A robot's head lamp hangs between two supports on the sloping front of its aluminium hull. This is the left one, 100 a year.

Use the lower edge of the slope, on the centreline, as datum: u up the slope, v square out of it, w to the left.

- The lamp's pivot is at u 5.2, v 21.8. Its end is a 12 mm round face at w 75 with an M5 thread, and it must be clamped there to hold the lamp's aim.
- The hull's sheet is 2.28 thick and flat from u 3 to u 34.
- Inboard of w 70 the lamp's underside comes down to 3 mm above the slope at u 21, and to its lowest, 2.1 mm, at u 26.

The lamp weighs at most 0.2 kg and takes knocks of 3 g in any direction. The support is fixed for good and is painted with the hull.

Being fixed for good and painted with the hull points to a welded bracket in the hull's own 5052 aluminium. I laser-cut it from 2.28 mm sheet and fold it once.

The foot is 12 wide, centred at u 15, and turns inward 19 mm under the lamp, where it can't catch on anything. Its upper edge is at u 21, where 2.28 thick fits the 3 mm under the lamp; at u 26, with 2.1 mm, it would not.

From there the arm leans forward to the pivot and ends in a 6 mm radius, the same as the lamp's round face. A 5.5 mm hole takes the M5 clamp screw.

The worst knock is sideways. If one bracket takes the whole lamp, 0.2 × 9.81 × 3 = 5.9 N acts 21.8 mm out. On a 12 × 2.28 section that is about 12 MPa.

The part in build123d (millimetres):

```python
"""Left lamp bracket. X is u and Y is v; Z runs to the left from the lamp's end face, so z = 0 is w 75."""

import math
from build123d import *

CLEAR = {3: 3.4, 4: 4.5, 5: 5.5, 6: 6.6, 8: 9}  # ISO 273 medium holes
BELLY_T = 2.28
NOSE_X = -32
HULL_TOP = 110
GLACIS = 40
DECK_X = 219
DECK_L = 446
DECK_FRONT = DECK_X - DECK_L / 2
GLACIS_END = (DECK_FRONT - BELLY_T * math.sin(math.radians(GLACIS)), HULL_TOP + BELLY_T * math.cos(math.radians(GLACIS)))
NOSE_TOP = GLACIS_END[1] - (GLACIS_END[0] - NOSE_X) * math.tan(math.radians(GLACIS))
LAMP_AT, LAMP_TILT = (-42, 109.5), 11  # clamped at this aim by its two pivot screws, with no joint to tilt it
BRACKET_T, BRACKET_W, BRACKET_AT = 2.28, 12, 15
BRACKET_FOOT = 19  # under the lamp
ON_GLACIS = Plane.XZ.location * Pos(NOSE_X, NOSE_TOP) * Rot(Z=GLACIS)  # X up the slope, Y out of it, Z to the left
ON_LAMP = Plane.XZ.location * Pos(*LAMP_AT) * Rot(Z=LAMP_TILT)
PIVOT = (ON_GLACIS.inverse() * ON_LAMP).position


def bent_strip(points, thickness, outer_radii):
    """The section of a folded sheet that lies to the left of a line of corners."""
    with BuildSketch() as section:
        with BuildLine():
            FilletPolyline(*points, radius=outer_radii)
            offset(amount=thickness, side=Side.LEFT, kind=Kind.INTERSECTION)
        make_face()
    return section.sketch


def bracket_arm():
    """The upright of a lamp bracket, from the end of its bend to the pivot."""
    root, r = 2 * BRACKET_T, BRACKET_W / 2
    tangents = []
    for way in (-1, 1):
        corner = Vector(BRACKET_AT + way * r, root + BRACKET_T)
        reach = corner - Vector(PIVOT.X, PIVOT.Y)
        turn = math.atan2(reach.Y, reach.X) + way * math.acos(r / reach.length)
        tangents.append((PIVOT.X + r * math.cos(turn), PIVOT.Y + r * math.sin(turn)))
    with BuildSketch() as arm:
        with BuildLine():
            edge = Polyline(tangents[0], *[(BRACKET_AT + way * r, root + up) for way, up in ((-1, BRACKET_T), (-1, 0), (1, 0), (1, BRACKET_T))], tangents[1])
            TangentArc(tangents[1], tangents[0], tangent=edge % 1)
        make_face()
        with Locations((PIVOT.X, PIVOT.Y)):
            Circle(CLEAR[5] / 2, mode=Mode.SUBTRACT)
    return arm.sketch


with BuildPart() as bracket:
    foot = bent_strip([(3 * BRACKET_T, BRACKET_T), (0, BRACKET_T), (0, -BRACKET_FOOT)], BRACKET_T, 2 * BRACKET_T)
    extrude(Plane.YZ.offset(BRACKET_AT) * foot, amount=BRACKET_W / 2, both=True)
    extrude(bracket_arm(), amount=BRACKET_T, dir=(0, 0, 1))

result = bracket.part
```
